The upper turret needs a disc with sixteen BMT-40 stations; 40 a year. Measure from its axis and its rear face.

- Holders: foot 78 mm wide, 96 mm along the axis, centred 50 mm ahead of the rear face; bore 40, M8 on 70 × 62 mm, 12 mm keys. Tool tips stand 90 mm above the foot and must run at 295 mm radius.
- Index spindle: flange 220 mm, spigot 110 mm and 14 mm long. On a 165 mm circle it has six M10 screw places, the first 30° from the working station, and two 10 mm dowels, one 60° from that station on the side away from the coolant pipe, the other opposite.
- Inside, a fixed tool-drive head 264 mm in diameter reaches from 20 to 94 mm ahead of the rear face.
- Coolant at 5 bar comes from a fixed pipe against the rear face, 165 mm toward the working station and 65 mm to one side. The holder's inlet is 20 mm ahead of the station's centre, 31 mm to that side.
- Front cover: spigot 280 mm, four M6 screws on a 305 mm circle, midway between stations.

The cut is 4 kN at the tip.

Tips at 295 mm put the station faces 205 mm from the axis. Sixteen flats at 410 mm across are each 410 × tan 11.25° = 81.6 mm wide, enough for a 78 mm foot. The hollow inside is 280 mm in diameter and clears the drive head by 8 mm all round.

A web 18 mm thick joins the disc to the spindle, and the M10 heads are sunk 10.5 mm into it, out of the head's way. The cut twists the joint with 4,000 × 0.295 = 1,180 N m. Even without friction, the two dowels would see 1,180 / 0.0825 / 157 mm² = 91 MPa.

Each station has its own slanted 5.8 mm coolant passage from the rear face. Only the working one meets the pipe, so idle tools stay shut off.

The disc is turned from a forged 42CrMo4 ring, and the stations are cut on an indexing table. Nitriding then hardens the faces against holder changes with little distortion; the bore is ground.

The part in CadQuery (millimetres):

```python
"""Upper tool disc. The origin lies on the axis at mid-width; z points to the rear face, at z = 50, and x to the working station.

side: -1 if the coolant pipe stands toward -y, as here; 1 if it stands toward +y, as on the machine's lower turret.
"""

import math
import cadquery as cq

PRESS = 0.02
LEAD_IN = 1
STATIONS, DISC_FLATS, DISC_WIDTH, DISC_ROOM = 16, 410, 100, 280
TOOL_BORE, TOOL_HOLES, KEY_WIDTH, KEY_DEPTH = 40, (70, 62), 12, 4  # BMT-40 face
KEY_PLACES = ((0, 31), (0, -31), (29, 0))
PIN_HOLES, DISC_WEB_Z = ((38, 17), (-20, -31), (-20, 31), (20, 31)), 32
INDEX_SHAFT = 110
COOLANT_PORT = (165, 65)
PITCH = {4: 0.7, 6: 1, 8: 1.25}
DISC_CIRCLE = 165
GUIDE_PIN = (10, 24)


def turned(profile, places):
    """Revolves (diameter, z) corners about z, at each place."""
    body = (
        cq.Workplane("XZ")
        .polyline([(d / 2, z) for d, z in profile])
        .close()
        .revolve(360, (0, 0, 0), (0, 1, 0))
        .val()
    )
    return cq.Workplane("XY").newObject([body.moved(place) for place in places])


def tap(d, length, grip, places):
    """Tapped holes: the thread runs two pitches past the screw, and the drill two more."""
    core, end = d - PITCH[d], -length - 2 * PITCH[d]
    floor = end - 2 * PITCH[d]
    return turned(
        [(0, 1 - grip), (d, 1 - grip), (d, end), (core, end), (core, floor), (0, floor - 0.3 * core)],
        places,
    )


def drilling(d, depth, places):
    """A drilled hole with its conical end; z of each place points out of the work."""
    return turned([(0, 0), (d, 0), (d, -depth), (0, -depth - 0.3 * d)], places)


def station_cuts(side):
    """A BMT-40 face with its keyways, and the passage that brings it coolant while it is the working station.

    z points out of the face, x along the turret's axis.
    """
    length = DISC_WIDTH + 20
    keyways = cq.Workplane("XY", origin=(0, 0, -KEY_DEPTH))
    cuts = keyways.rect(length, KEY_WIDTH).extrude(KEY_DEPTH + 1)
    cuts = cuts.union(keyways.rect(KEY_WIDTH, length).extrude(KEY_DEPTH + 1))

    bore_depth = (DISC_FLATS - DISC_ROOM) / 2 + 5
    cuts = cuts.union(cq.Workplane("XY").circle(TOOL_BORE / 2).extrude(-bore_depth))

    cuts = cuts.union(drilling(8, 14, [cq.Location((x, y, 0)) for x, y in PIN_HOLES]))
    holder_places = [
        cq.Location((x * TOOL_HOLES[0] / 2, y * TOOL_HOLES[1] / 2, 26)) for x in (-1, 1) for y in (-1, 1)
    ]
    cuts = cuts.union(tap(8, 40, 26, holder_places))
    cuts = cuts.union(tap(4, 12, KEY_DEPTH, [cq.Location((x, y, 0)) for x, y in KEY_PLACES]))

    outlet = (PIN_HOLES[1][0], side * PIN_HOLES[1][1])
    cuts = cuts.union(drilling(6, 30, [cq.Location((*outlet, 0))]))

    # the feed enters the rear face at a slant, so it begins clear of it, with a flat start for the drill
    clear = 2.2
    inlet = cq.Vector(DISC_WIDTH / 2, -side * COOLANT_PORT[1], COOLANT_PORT[0] - DISC_FLATS / 2)
    run = inlet - cq.Vector(*outlet, 3 - 30)
    way = run.normalized()
    depth = run.Length + clear
    feed = turned(
        [(0, 0), (8, 0), (8, -2 * clear), (5.8, -2 * clear), (5.8, -depth), (0, -depth - 0.3 * 5.8)],
        [cq.Location(cq.Plane(origin=inlet + way * clear, normal=way))],
    )
    return cuts.union(feed)


side = -1

disc = (
    cq.Workplane("XY", origin=(0, 0, -DISC_WIDTH / 2))
    .polygon(STATIONS, DISC_FLATS / math.cos(math.pi / STATIONS))
    .extrude(DISC_WIDTH)
    .rotate((0, 0, 0), (0, 0, 1), 180 / STATIONS)
    .faces("<Z")
    .workplane(origin=(0, 0, 0))
    .cboreHole(INDEX_SHAFT, DISC_ROOM, DISC_WEB_Z + DISC_WIDTH / 2)
)
disc = disc.edges("%CIRCLE").edges(cq.selectors.RadiusNthSelector(0)).chamfer(LEAD_IN)
disc = disc.edges("%CIRCLE").edges("<Z").chamfer(LEAD_IN)

# tool stations
face = cq.Location(cq.Plane(origin=(DISC_FLATS / 2, 0, 0), xDir=(0, 0, 1), normal=(1, 0, 0)))
station = cq.Workplane(obj=station_cuts(side).val().moved(face))
for k in range(STATIONS):
    disc = disc.cut(station.rotate((0, 0, 0), (0, 0, 1), 360 * k / STATIONS))

# disc screws, with their heads sunk in the underside of the web
web = cq.Workplane(cq.Plane(origin=(0, 0, DISC_WEB_Z), xDir=(1, 0, 0), normal=(0, 0, -1)))
disc = disc.copyWorkplane(web).polarArray(DISC_CIRCLE / 2, 30, 360, 6).cboreHole(11, 18, 10.5)

# dowel holes, a push fit
disc = (
    disc.copyWorkplane(cq.Workplane("XY", origin=(0, 0, DISC_WIDTH / 2)))
    .polarArray(DISC_CIRCLE / 2, 60, 360, 2)
    .hole(GUIDE_PIN[0] + PRESS, GUIDE_PIN[1] / 2 + 2)
)

# cover screws
cover_places = []
for k in range(4):
    angle = math.radians(11.25 + 90 * k)
    origin = (305 / 2 * math.cos(angle), 305 / 2 * math.sin(angle), -DISC_WIDTH / 2 - 3)
    cover_places.append(cq.Location(cq.Plane(origin=origin, xDir=(1, 0, 0), normal=(0, 0, -1))))
disc = disc.cut(tap(6, 20, 3, cover_places))

result = disc
```
